The sliding jaw of a 90 mm bench vise. Datum: gripping plane and screw axis; depths run away from the fixed jaw.

- Jaw plate: 90 × 17.8 × 10.5 mm, top 57 mm above the axis, two M5 screws 45 mm apart, 7.5 mm above its lower edge.
- Lead screw: 12.7 mm shank turning freely. Its head pushes on an 18 mm land at depth 56 mm. A 24 mm washer presses back at depth 20 mm with 115 N.
- Guide bar: 12 × 22 mm on edge, centre 30.5 mm below the axis, ending at depth 53 mm. It has an M6 hole in its underside, 9 mm from that end, and must be held rigidly.
- Grip: 4 kN at the plate, 48 mm above the axis, up to 25 mm off centre.
- Bench: 67 mm below the axis.
- 5,000 a year from an iron foundry with flat partings. A 12.2 × 22.2 mm broach is available.

Gripping tips this jaw with 4 kN × 48 mm = 192 N m, and the bar has to react it inside a short leg. The bar pries at the socket's mouth, so I choose ductile iron over grey.

It is sand cast on its middle plane with 1.5° of draft. A 28 mm wide leg flares into the 90 mm head. The broach cuts the socket right through, about 30 mm long, leaving walls of about 8 mm.

An M6 screw from below draws the bar onto the socket's floor. Its head sits in a counterbore 6.5 mm deep, clear of the underside. The lever from screw to mouth is 21 mm, so it carries at least 9 kN, and I use class 12.9 for margin.

An oval boss backs the screw head. The bore is 13.5 mm, so the screw can line itself up with its thread, and a 26 mm spot face seats the washer.

The model, in CadQuery:

```python
"""Moving jaw. x is the depth from the gripping plane; z is the height above the bench, so the screw axis lies at z = 67."""

from math import radians, tan
import cadquery as cq

DRAFT = 1.5  # of the two jaw castings, which part on their middle plane
STOCK = 2  # left on cast faces that are machined
EDGE_R = 3
JAW_TOP = 124
JAW_W = 90
PLATE_T, PLATE_FLAT, PLATE_GROUND = 10.5, 18, 0.2
PLATE_H = PLATE_FLAT - PLATE_GROUND
SEAT_Z = JAW_TOP - PLATE_H
JAW_SCREW_D = 5
JAW_SCREW_Y = 22.5
JAW_SCREW_Z = SEAT_Z + 7.5
JAW_TAP_DRILL, JAW_TAP_DEPTH, JAW_DRILL_DEPTH = 4.2, 9.5, 11.5
HEAD_END_R = 1.5
MOVING_LIP = 2
LIP_R = 2.5
MOVING_HEAD = [(0, 37, 92, 101, 121), (25, 33.8, 95, 105, 119.9), (JAW_W / 2, 30.5, 99, 109, 119)]
POST_W, POST_TOP = 28, 100
NECK = [(POST_W / 2, 90, 14), (POST_W / 2 + 13, POST_TOP, 0)]  # each post flares into its head: y, z, radius
SCREW_Z = 67
BAR_W = 12
BAR_H = 22
BAR_Z = 36.5
BAR_PLAY, BROACH_R = 0.2, 1  # one broach cuts the body's passage and the moving jaw's socket
BAR_SCREW_AT = 9
BAR_SCREW_CLEAR, BAR_SCREW_SINK_D, BAR_SCREW_SUNK = 6.6, 11, 6.5
LEG_FRONT, LEG_BACK, LEG_Z = 53, 23.5, 13
BOSS_X = 56
BOSS = [(36, POST_W - 0.5, 24, 95), (BOSS_X + STOCK, 25, 53, 81), (BOSS_X + STOCK + 1, 1.5, 66, 68)]
BORE_D = 13.5  # the lead screw turns in it, with room to line up with the body's thread
WASHER_SEAT_D, WASHER_SEAT_X = 26, 20
LEG_OUTLINE = [(LEG_BACK, LEG_Z, 5), (LEG_FRONT + 1, LEG_Z, 5), (LEG_FRONT - 0.5, 69, 8), (42, 84, 6),
               (34, POST_TOP, 0), (6, POST_TOP, 0), (WASHER_SEAT_X, 88, 14)]
FOOT_D = 81
WASHER_D = 24
SOCKET_Z = BAR_Z + BAR_PLAY / 2


def outline(corners):
    """A polygon with a radius at each corner."""
    points = [c[:2] for c in corners]
    sketch = cq.Sketch().polygon(points + points[:1])
    for x, y, radius in corners:
        if radius:
            sketch = sketch.vertices(cq.selectors.NearestToPointSelector((x, y, 0))).fillet(radius).reset()
    return sketch


def jaw_head(sections, lip):
    """The crowned head behind a jaw plate."""
    wires = []
    for y, back, low, nose, top in sections:
        front = lip + y * tan(radians(DRAFT))
        section = (
            cq.Workplane("XZ", origin=(0, -y, 0))
            .moveTo(front + LIP_R, top)
            .bezier([(0.7 * back, top), (back, (top + nose) / 2 + 1), (back, nose)], includeCurrent=True)
            .bezier([(back, (low + nose) / 2 - 1), (0.85 * back, low), (front + LIP_R, low)], includeCurrent=True)
            .tangentArcPoint((front, low + LIP_R), relative=False)
            .lineTo(front, top - LIP_R)
            .tangentArcPoint((front + LIP_R, top), relative=False)
            .close()
            .val()
        )
        wires.append(cq.Face.makeFromWires(section).clean().outerWire())
    head = cq.Workplane(obj=cq.Solid.makeLoft(wires))
    return head.faces("<Y").edges().fillet(HEAD_END_R).mirror("XZ", union=True)


def post(corners, foot):
    """The upright of a jaw casting: a drafted slab that flares into the head."""
    low = foot[0][1]
    flare = outline([(0, low, 0), *[(-y, z, r) for y, z, r in foot + NECK], (0, POST_TOP, 0)])
    slab = (
        cq.Workplane("XZ")
        .placeSketch(outline(corners))
        .extrude(POST_W, taper=DRAFT)
        .intersect(cq.Workplane("YZ").placeSketch(flare).extrude(JAW_W))
    )
    flank = [f for f in slab.faces().vals() if f.normalAt().y < -0.3]
    edges = [e for f in flank for e in f.Edges()]
    rim = [e for e in edges if sum(e.isSame(other) for other in edges) == 1]
    rim = [e for e in rim if low + 1 < e.Center().z < POST_TOP - 1]
    return slab.newObject(rim).fillet(EDGE_R).mirror("XZ", union=True)


def plate_seat():
    """What is cut from a jaw for its plate: the step and two tapped holes."""
    step = cq.Workplane("XY", origin=(0, 0, SEAT_Z)).box(
        2 * PLATE_T, JAW_W + 2 * STOCK, PLATE_H, centered=(True, True, False)
    )
    screws = cq.Workplane("YZ", origin=(PLATE_T, 0, JAW_SCREW_Z)).pushPoints([(-JAW_SCREW_Y, 0), (JAW_SCREW_Y, 0)])
    return (
        step
        .union(screws.circle(JAW_SCREW_D / 2).extrude(JAW_TAP_DEPTH))
        .union(screws.circle(JAW_TAP_DRILL / 2).extrude(JAW_DRILL_DEPTH))
    )


def passage():
    """The broached way for the guide bar, along x."""
    return (
        cq.Workplane("YZ", origin=(0, 0, SOCKET_Z))
        .rect(BAR_W + BAR_PLAY, BAR_H + BAR_PLAY)
        .extrude(FOOT_D)
        .edges("|X")
        .fillet(BROACH_R)
    )


def jaw_casting():
    ellipses = [
        cq.Workplane("YZ", origin=(x, 0, (low + top) / 2))
        .ellipse((top - low) / 2, width / 2, rotation_angle=90)
        .val()
        for x, width, low, top in BOSS
    ]
    boss = cq.Workplane(obj=cq.Solid.makeLoft(ellipses, True))
    # pad for the front washer, crowned for draft
    pad = (
        cq.Workplane("XZ", origin=(WASHER_SEAT_X - STOCK, 0, SCREW_Z))
        .polyline([(-1, 0), (0, WASHER_D / 2 - 1), (3 * STOCK, WASHER_D / 2), (3 * STOCK, 0)])
        .close()
        .revolve(360, (0, 0), (1, 0))
    )
    return (
        post(LEG_OUTLINE, [(POST_W / 2, 0, 0)])
        .union(jaw_head(MOVING_HEAD, MOVING_LIP))
        .union(boss)
        .union(pad)
    )


boss_stock = cq.Workplane("YZ", origin=(BOSS_X, 0, SCREW_Z)).rect(JAW_W, JAW_W).extrude(3 * STOCK)
washer_seat = cq.Workplane("YZ", origin=(0, 0, SCREW_Z)).circle(WASHER_SEAT_D / 2).extrude(WASHER_SEAT_X)
bore = cq.Workplane("YZ", origin=(WASHER_SEAT_X, 0, SCREW_Z)).circle(BORE_D / 2).extrude(BOSS_X)
bar_screw = cq.Workplane("XY", origin=(LEG_FRONT - BAR_SCREW_AT, 0, LEG_Z))

jaw = (
    jaw_casting()
    .cut(boss_stock)
    .cut(plate_seat())
    .cut(washer_seat)
    .cut(bore)
    .cut(passage())
    .cut(bar_screw.circle(BAR_SCREW_SINK_D / 2).extrude(BAR_SCREW_SUNK))
    .cut(bar_screw.circle(BAR_SCREW_CLEAR / 2).extrude(BAR_Z - LEG_Z))
)

result = jaw
```
